Two gears in a press drive are each drawn onto their shaft by one central M6 button-head screw. The same washer goes under both screws. Datum: the gear hub's end face.

- Hub 1: bore 20 mm, keyway reaching 12.8 from the axis. Hub 2: bore 19, keyway to 12.3. Both hub faces are at least 30 mm across.
- The shaft ends lie 0.5 and 2 mm inside the hubs, so the washer spans the bore.
- Clamp force: up to about 10 kN.
- Room: a recess 32 mm in diameter that ends 9 mm from the hub face, screw head (3.3 high) included.
- It turns at up to 3,000 rpm, in grease.
- Two in each unit: 600 a year.

This washer is a small plate in bending: the screw pulls in the middle, and the hub supports it only outside the bore. Across a diameter the moment is about 10,000 × 7.7 / π = 24,500 N mm. At 28 mm outside, 6.6 inside and 4 thick, that gives some 430 N/mm², more than plain structural steel holds. Hence 42CrMo4, bought quenched and tempered: in bar of this size it then yields at 750 N/mm² or more, while soft-annealed bar would have nothing to spare.

The 28 mm outside covers both keyways, so the keys can't creep out, and leaves 2 mm all round in the recess. With the screw's head the stack is 7.3 high in the 9 available.

It is turned and parted from bar, and both faces are ground parallel so that the gear is drawn up square. The outer edges are broken by 0.3.

The part in CadQuery (millimetres):

```python
"""End washer."""

import cadquery as cq

SMALL_EDGE = 0.3
CLEAR = {2: 2.4, 2.5: 2.9, 3: 3.4, 4: 4.5, 5: 5.5, 6: 6.6, 8: 9}
END_WASHER_D, END_WASHER_T = 28, 4
END_WASHER = (CLEAR[6], END_WASHER_D, END_WASHER_T, SMALL_EDGE)  # bore, outside, length, edge


def plain_ring(hole, d, length, edge=0.0):
    """A ring with its outer edges broken."""
    piece = cq.Workplane("XY").circle(d / 2).extrude(length)
    if edge:
        piece = piece.edges("%CIRCLE").chamfer(edge)
    return piece.faces(">Z").workplane().hole(hole)


result = plain_ring(*END_WASHER)
```
